- Frame of a gripping unit: it carries four fingers on one shaft, and the servo that turns them.
- Datum: the knuckle shaft's axis z, in the middle of the fingers. x points to the side where they close; y points to the servo.
- Fingers: 59.84 mm wide together, radius 6.5 round the shaft.
- Shaft: stainless steel; beyond the fingers it is 6 mm across at the +z end; at the other end it turns in a bush, 6 mm outside.
- Servo: 28 mm across, 34 long, axis at y = 26, front face at z = 30. Its 6 mm output points to +z, with three M2 × 6 screws on a 20 mm circle, one of them toward +y.
- Two gears, 28 mm across and 5 mm wide, turn from z = 35.5 on. Their guard sits at z = 35 with an M3 screw at x = −13, y = 13.
- Hand: a flat face at x = −20, with M3 screws at y = 19 and 31, z = ±16.
- Load: 3 N m at the knuckles, 1.5 kg in the grip.
- 10 a year.

The shaft needs support at both ends, and the hand bolts on behind. That gives a U: two 5 mm lugs, 60 mm apart, on a 5 mm spine. The fingers have 0.16 mm of play between them. It is milled from one block of 6061, so the bores for the two bushes, 8.05 mm at the +z end and 6.05 mm at the other, lie in one line. Tumbling breaks the edges, and anodising leaves the bores masked.

The gears push with 3 / (0.013 × cos 20°) = 246 N. As they overhang the lug, it carries 246 × 70.5 / 65 = 267 N from them, or 267 / (6 × 5) = 9 MPa in its bush. That is low for slow turning in bronze, but in the lug's bare aluminium the stainless shaft would gall even so. The bore at the +z end is therefore 8.05 mm, for a glued bronze bush, 6.05 mm inside, 8 mm outside and 5 mm long; 3 mm of wall stays round it.

The servo goes in between the lugs from the open side, 1 mm clear of the spine. Its M2 × 6 screws would hardly reach through 5 mm, so the lug is sunk to 3 mm over a 25 mm circle, which also hides the heads from the gears.

Four M3 threads in the spine take the hand, and one in the lug's face the guard.

The model, in build123d:

```python
"""Finger bracket."""

import math
from functools import cache
from typing import NamedTuple
from build123d import *

UP = Plane.XY  # points are (x, y)
FAR = 500  # longer than any piece
THREADS = {2: (0.4, 2.4, 3.8), 2.5: (0.45, 2.9, 4.5), 2.9: (1.1, 3.4, 5.5), 3: (0.5, 3.4, 5.5), 4: (0.7, 4.5, 7), 5: (0.8, 5.5, 8.5), 6: (1, 6.6, 10), 8: (1.25, 9, 13)}  # pitch, clearance hole, head
BOSS_FLOOR = 3


class Screws(NamedTuple):
    """A set of screws: their heads bear on the plane, which faces the driver."""
    d: float
    length: float
    plane: Plane
    points: list

    def at(self, place):
        return self._replace(plane=Plane(place * self.plane.location))


def box(u0, u1, v0, v1, r=0):
    return [(u0 + r, v0 + r, r), (u1 - r, v0 + r, r), (u1 - r, v1 - r, r), (u0 + r, v1 - r, r)]


def ring(pcd, count, first=0):
    return [(pcd / 2 * math.cos(a), pcd / 2 * math.sin(a)) for a in (math.radians(first + 360 * k / count) for k in range(count))]


def grid(us, vs):
    return [(u, v) for u in us for v in vs]


def on(plane, u=0, v=0, w=0, turn=0):
    return Plane(plane.location * Pos(u, v, w) * Rot(0, 0, turn))


def cover_screws(face, points):
    return Screws(3, 8, face.offset(BOSS_FLOOR), points)


SERVO_PLATE = 3
GEAR_MODULE = 1
GEAR_TEETH = 26
GEAR_SPAN = GEAR_MODULE * GEAR_TEETH
KNUCKLE_D = 6
BUSH_D = 8  # outside of the bronze bush in which the shaft turns at the +z end
LUG_Z, SPINE_X, KNUCKLE_PLAY = (30, 35), (-20, -15), 0.05
FINGER_DRIVE = on(UP, 0, GEAR_SPAN, LUG_Z[0])
FINGER_SERVO_SCREWS = Screws(2, 6, UP.offset(SERVO_PLATE), ring(20, 3, 90))
SPINE_POINTS, SPINE_FROM = grid((-16, 16), (19, 31)), 10
SPINE_SCREWS = Screws(3, 10, Plane(origin=(SPINE_X[0] - 5, 0, 0), x_dir=(0, 0, 1), z_dir=(-1, 0, 0)), SPINE_POINTS)
GUARD_SCREWS = cover_screws(UP.offset(LUG_Z[1]), [(-13, GEAR_SPAN / 2)])


def contour(circles, plane=UP):
    """The outline that runs anticlockwise round circles (u, v, r); r is negative in a hollow corner, and left off at a sharp one."""
    circles = [(*c, 0)[:3] for c in circles]
    pairs = list(zip(circles, circles[1:] + circles))
    headings = [math.atan2(b[1] - a[1], b[0] - a[0]) - math.asin(max(-1, min(1, (b[2] - a[2]) / math.dist(a[:2], b[:2])))) for a, b in pairs]
    spot = lambda c, heading: plane.from_local_coords((c[0] + c[2] * math.sin(heading), c[1] - c[2] * math.cos(heading)))
    edges = []
    for (a, b), came, goes in zip(pairs, headings[-1:] + headings, headings):
        sweep = (goes - came) % math.tau if a[2] > 0 else -((came - goes) % math.tau)
        if (spot(a, came) - spot(a, goes)).length > 1e-4:
            edges.append(Edge.make_three_point_arc(spot(a, came), spot(a, came + sweep / 2), spot(a, goes)))
        if (spot(a, goes) - spot(b, goes)).length > 1e-4:
            edges.append(Edge.make_line(spot(a, goes), spot(b, goes)))
    return Face(Wire(edges))


def rod(d, plane, w0, w1, at=(0, 0)):
    return Solid.make_cylinder(d / 2, abs(w1 - w0), on(plane, *at, min(w0, w1)))


def rods(d, plane, w0, w1, points):
    return [rod(d, plane, w0, w1, p) for p in points]


def pad(circles, plane, w0, w1, mode=Mode.ADD):
    extrude(contour(circles, plane.offset(w0)), amount=w1 - w0, dir=plane.z_dir, mode=mode)


def pocket(circles, plane, w0, w1):
    pad(circles, plane, w0, w1, Mode.SUBTRACT)


def cut(*tools):
    add(list(tools), mode=Mode.SUBTRACT)


def bore(d, plane, w0, w1, points=((0, 0),)):
    cut(*rods(d, plane, w0, w1, points))


def passages(screws, sunk=0):
    """Clearance holes, with counterbores where the heads are sunk."""
    _, hole, head = THREADS[screws.d]
    return rods(hole, screws.plane, -screws.length - 1, 0.5, screws.points) + (rods(head + 1, screws.plane, 0, sunk, screws.points) if sunk else [])


def drill(screws, sunk=0):
    cut(*passages(screws, sunk))


def tap(screws, through=0):
    """Tapped holes that go 1 past the screws' tips, on a core hole 3 pitches deeper; or right through, so far past the tips."""
    pitch, depth = THREADS[screws.d][0], screws.length + (through or 1)
    bore(screws.d, screws.plane, -depth, 0, screws.points)
    if not through:
        bore(screws.d - pitch, screws.plane, -depth - 3 * pitch, 0, screws.points)


@cache
def make_finger_bracket():
    (lug_in, lug_out), (back, spine) = LUG_Z, SPINE_X
    outline = [(back, SPINE_FROM), (0, 0, 7), (0, GEAR_SPAN, 15), (back, GEAR_SPAN + 15)]
    with BuildPart() as bracket:
        pad(outline, UP, -lug_out, lug_out)
        pocket(box(spine, FAR, -FAR, FAR), UP, -lug_in, lug_in)
        bore(KNUCKLE_D + KNUCKLE_PLAY, UP, -lug_out, lug_out)
        bore(BUSH_D + KNUCKLE_PLAY, UP, lug_in, lug_out)
        bore(9, FINGER_DRIVE, 0, SERVO_PLATE)
        bore(25, FINGER_DRIVE, SERVO_PLATE, FAR)
        drill(FINGER_SERVO_SCREWS.at(FINGER_DRIVE.location))
        tap(SPINE_SCREWS, through=1)
        tap(GUARD_SCREWS, through=1)
    return bracket.part


result = make_finger_bracket()
```
